In a tool column, a linear actuator pushes a small motor carrier up and down inside a tube. This part connects the actuator's rod to the carrier. Heights are from the rod's end face.

- Rod: 16 mm across, with an M8 stud 12 mm long.
- Column tube: 38 mm bore, stroke 60 mm.
- Carrier: a tube, 37.7 mm outside and 28.5 mm inside. Its lower edge stands 12 mm up.
- An M4 guide screw goes in radially through the carrier's wall, 22 mm up. Its head runs in a slot of the column and stops carrier and foot from turning. The slot's ends stop the head, and so the stroke.
- Push: 200 N, 300 at peak. Turning reaction: 5 N m.
- The carrier must come off upward once the guide screw is out.
- The column stands before the foot goes on, and the opening under it is only 36 mm wide. So the foot is screwed on from above, with its top 221 mm below the column's when the rod is in.
- Two a year.

This is a stepped plug, turned from aluminium. The lower 12 mm is a disc of 37.7 mm, flush with the carrier, on which the carrier's edge rests. The push goes through that shoulder and not through the screw, except at the ends of the stroke, where the slot stops the screw's head.

Above it a spigot, 20 mm long, fits the carrier's bore with 0.04 mm of play and keeps it straight.

From below, an M8 thread 14 mm deep takes the whole 12 mm stud; its drill ends about 17.8 mm up. The M4 thread for the guide screw comes in at 22 mm, so at least 2.2 mm of metal stays between the holes. With its head about 20 mm from the axis, that screw takes 5 / 0.02 = 250 N from turning. At an end of the stroke the actuator's 300 N comes on it too, at right angles: √(250² + 300²) = 390 N, or about 50 MPa of shear over an M4 core of 7.7 mm². Drawn tight on the carrier, a steel screw bears that. Once it is out, the carrier lifts off.

The foot needs 12 / 1.25 = 9.6 turns on the stud, deep in the column, and a plain top would give a tool no hold. So its top has a slot for a blade, 3 mm wide and 4 mm deep, right across; 4 mm of metal stays between it and the M4 thread. The foot is run down with thread locker and turned back, by less than a turn, until the M4 thread faces the column's slot.

The part in CadQuery (millimetres):

```python
"""Carrier foot. Screws onto the actuator's rod; the guide screw holds the carrier on it."""

import cadquery as cq

PITCH = {3: 0.5, 4: 0.7, 5: 0.8, 6: 1, 8: 1.25, 10: 1.5}  # ISO 261, coarse
SLIP = 0.04
LEAD_IN = 0.5
LEVER_MOTOR = (28, 100, 14, 20, 3, 6, 22)
LEVER_COLUMN = (42, 38)
CARRIER_RIM = 12
CARRIER_FOOT = 32
CARRIER_PLAY = 0.3
GUIDE_SCREW_Z = 22
DRIVE_SLOT = (3, 4)  # across the top, for the blade that screws the foot on: width, depth


def tapped(plane, origin, m, depth):
    """Threads, plain at the major diameter; a blind one is drilled three pitches deeper."""
    drill = round(m - PITCH[m] + 0.01, 1)
    thread = cq.Workplane(plane, origin=origin).circle(m / 2).extrude(-depth)
    return thread.union(cq.Workplane(plane, origin=origin).circle(drill / 2).extrude(-(depth + 3 * PITCH[m])))


CARRIER_D, CARRIER_BORE = LEVER_COLUMN[1] - CARRIER_PLAY, LEVER_MOTOR[0] + 0.5

r = (CARRIER_BORE - SLIP) / 2
rim = cq.Workplane("XY").circle(CARRIER_D / 2).extrude(CARRIER_RIM).faces("<Z").edges().chamfer(LEAD_IN)
spigot = cq.Workplane("XY").circle(r).extrude(CARRIER_FOOT).faces(">Z").edges().chamfer(LEAD_IN)
slot = cq.Workplane("XY", origin=(0, 0, CARRIER_FOOT)).rect(CARRIER_D, DRIVE_SLOT[0]).extrude(-DRIVE_SLOT[1])

foot = (
    rim.union(spigot)
    .cut(tapped("YX", (0, 0, 0), 8, 14))
    .cut(tapped("YZ", (r, 0, GUIDE_SCREW_Z), 4, 8))
    .cut(slot)
)

result = foot
```
